A reusable parcel box, 492 x 397 mm outside, is built from thin polypropylene sheets. You are designing the lower edge along each long side.

Datum: the box's outer bottom edge. The floor is a 3 mm sheet, 485 x 390 mm, with its underside 3.5 mm up. The side wall, 1.5 mm thick, stands on the floor with its outer face 3.5 mm in. The short sides get an edge of the same section, which must meet yours neatly at the corners.

In the drone, the box rests on slippery pads that reach 18 mm under each long side, two per side. In a hard landing each pad pushes up with 53 N over a patch about 13 mm long. On delivery the box falls 175 mm to the ground.

All joints should survive rain and washing. We need 100 a year.

An L-shaped edge supports the floor and backs the wall at once. I saw it from extruded polypropylene profile: the section is constant, and the same plastic as the sheets lets everything be welded with hot air. Welds don't mind washing.

The flange is 3.5 mm thick and 20 mm wide. The pads reach 18 mm under the box, so they bear on this flange and never on the floor sheet beyond it. A landing's 53 N on 13 x 18 mm is about 0.2 MPa.

The upright leg is also 3.5 mm thick and rises 39 mm. It stiffens the foot of the thin wall and takes the knocks when the box lands. Its upper outer edge is bevelled.

The piece is 492 mm long, the full length of the box, with both ends mitred at 45°. The short sides' edges meet it there in the same way, so the corner closes without a separate fitting.

CAD program (build123d, mm):

```python
"""Long bottom rim."""

from build123d import *

BOX_L = 492
BOX_H = 337
RIM_H = 37
RIM_WALL = 3.5
RIM_FLANGE = 20


def rounded(corners):
    """A face through corners (x, y) or (x, y, radius)."""
    clockwise = sum(a[0] * b[1] - b[0] * a[1] for a, b in zip(corners, corners[1:] + corners[:1])) < 0
    with BuildSketch() as sketch:
        Polygon(*[c[:2] for c in corners[:: -1 if clockwise else 1]], align=None)
        for x, y, radius in (c for c in corners if len(c) > 2 and c[2]):
            fillet(sketch.vertices().sort_by_distance((x, y, 0))[0], radius)
    return sketch.face()


def prism(plane, corners, start, end, mode=Mode.ADD):
    extrude(plane.offset(start) * rounded(corners), amount=end - start, dir=plane.z_dir, mode=mode)


BOTTOM_RIM = [(0, 0), (0, RIM_H), (RIM_WALL - 1, RIM_H + 2), (RIM_WALL, RIM_H + 2), (RIM_WALL, RIM_WALL), (RIM_FLANGE, RIM_WALL), (RIM_FLANGE, 0)]
section = BOTTOM_RIM
length = BOX_L

half = length / 2
with BuildPart() as profile:
    prism(Plane.YZ, section, -half, half)
    prism(Plane.XY, [(-half, 0), (half, 0), (0, half)], -BOX_H, BOX_H, Mode.INTERSECT)

result = profile.part
```
